Under a toy's chin, an infrared lamp and two detectors look down at a black line, 5.5 mm wide. This part keeps stray light out, and catches the toy when a press on its head rocks it forward. Datum: the sensor board's underside, at the lamp; x forward, z up. The floor is at z -4.6.

- Detectors at y ±4.5, in line with the lamp; parts up to 0.8 mm high
- Belly wall from z -1.2 to -2.6, with two joined windows: 4.5 x 14.7 mm about x 0, and 3.5 x 6.3 mm about x 1.6
- Two studs of 1.3 mm at x -4.2, y ±5.3 rise from the wall and hold the board
- Must clear steps of 0.5 mm in the track
- Takes up to 58 N from the floor when a hand leans on the toy, at least 1 mm ahead of the lamp; an ABS rib above the board, 0.8 mm wide, backs it there, and the board ends 2.1 mm ahead of the lamp
- Yearly need: 100,000

Light must not pass from lamp to detector except by way of the track. So each gets its own well, 2.2 x 3.4 mm, with 1.1 mm of black ABS between them. The detectors' wells begin 2.8 mm from the middle, just outside the line's 2.75 mm, so on a centred line both look mainly at white.

The block ends at z -1.9, 2.7 mm above the floor. Only a skid in front goes lower, to 0.7 mm above the floor. That clears a 0.5 mm step and still catches the toy after a small tilt. It touches about 1.5 mm ahead of the lamp, is 6 mm wide, and is rounded at the front to ride over what it meets. At 58 N it would press on the last 1.0 mm of the board with 58 / (1.0 x 6) = 10 MPa if the load spread evenly. But the rib above is only 0.8 mm wide, and the load gathers under it. Spread through the board to some 2.4 mm, it is 58 / (1.0 x 2.4) = 24 MPa on the skid, which ABS bears. The rib's own foot gets 58 / (1.1 x 0.8) = 66 MPa, and ABS yields at about 45 MPa: two more such ribs must be added, 2 mm to either side, for 58 / (3 x 1.1 x 0.8) = 22 MPa, before the toy is made. A wider foot on the one rib would catch in the mould, and a thicker rib would leave a sink mark on the face.

Two ears, 1.2 mm thick, fill the gap between belly wall and board, with holes for the studs. The board traps them, so the shield needs no fastener.

It is moulded, parted on the face that meets the board; one core forms all three wells.

The part in CadQuery (millimetres):

```python
"""Light shield, in the toy's coordinates: z 0 is the floor, and the brief's datum lies at x 18.5, z 4.6."""

import math

import cadquery as cq

FLOOR_Z = 3.4  # top of the belly's wall
SENSOR_X, SENSOR_PITCH, SENSOR_Z = 18.5, 4.5, 4.6
STAKE_X = 14.3
STAKE_Y = 5.3
SHIELD_L, SHIELD_W, SHIELD_Z, LIGHT_WELL = 4.2, 14.4, 2.7, (2.2, 3.4)
CHIN_X, CHIN_Z, CHIN_L, CHIN_W = 20.1, 0.7, 1.6, 6  # a skid on the shield, ahead of the lamp and clear of steps in the track
SIDES = (1, -1)


def level(z):
    return cq.Workplane("XY", origin=(0, 0, z))


def rounded(length, width, radius, points):
    """Rectangles with rounded corners, centred on the points."""
    return cq.Sketch().push(points).rect(length, width).reset().vertices().fillet(radius).reset()


STAKE_HOLE = 1.5

shield = (
    level(SENSOR_Z)
    .placeSketch(rounded(SHIELD_L, SHIELD_W, 1, [(SENSOR_X, 0)]))
    .extrude(SHIELD_Z - SENSOR_Z, taper=1)
)
ears = (
    level(SENSOR_Z)
    .placeSketch(
        rounded(5, 3.2, 1, [(STAKE_X + 0.9, side * STAKE_Y) for side in SIDES])
        .push([(STAKE_X, side * STAKE_Y) for side in SIDES])
        .circle(STAKE_HOLE / 2, mode="s")
        .reset()
    )
    .extrude(FLOOR_Z - SENSOR_Z)
)

# the chin skid, rounded at the front to ride over what it meets
back, front = SENSOR_X + LIGHT_WELL[0] / 2, CHIN_X + CHIN_L
nose = (front - 0.05, SHIELD_Z + 0.3)
# the arc leaves the skid's bottom along (1, 0.6)
start_angle = math.atan2(0.6, 1)
chord_angle = math.atan2(nose[1] - CHIN_Z, nose[0] - CHIN_X)
chord = math.hypot(nose[0] - CHIN_X, nose[1] - CHIN_Z)
reach = chord / 2 / math.cos((chord_angle - start_angle) / 2)
mid_angle = (chord_angle + start_angle) / 2
arc_middle = (CHIN_X + reach * math.cos(mid_angle), CHIN_Z + reach * math.sin(mid_angle))

chin = (
    cq.Workplane("XZ")
    .moveTo(CHIN_X, CHIN_Z)
    .lineTo(back + 0.3, CHIN_Z)
    .lineTo(back + 0.05, CHIN_Z + 0.3)
    .lineTo(back, SHIELD_Z)
    .lineTo(back, SENSOR_Z)
    .lineTo(front, SENSOR_Z)
    .lineTo(*nose)
    .threePointArc(arc_middle, (CHIN_X, CHIN_Z))
    .close()
    .extrude(CHIN_W / 2, both=True)
    .intersect(
        level(SENSOR_Z)
        .placeSketch(rounded(2 * CHIN_L, CHIN_W, 1, [(CHIN_X, 0)]))
        .extrude(-SENSOR_Z, taper=1)
    )
)

wells = (
    level(SENSOR_Z)
    .placeSketch(rounded(*LIGHT_WELL, 0.4, [(SENSOR_X, i * SENSOR_PITCH) for i in (-1, 0, 1)]))
    .extrude(SHIELD_Z - SENSOR_Z, taper=1)
)

result = shield.union(ears).union(chin).cut(wells)
```
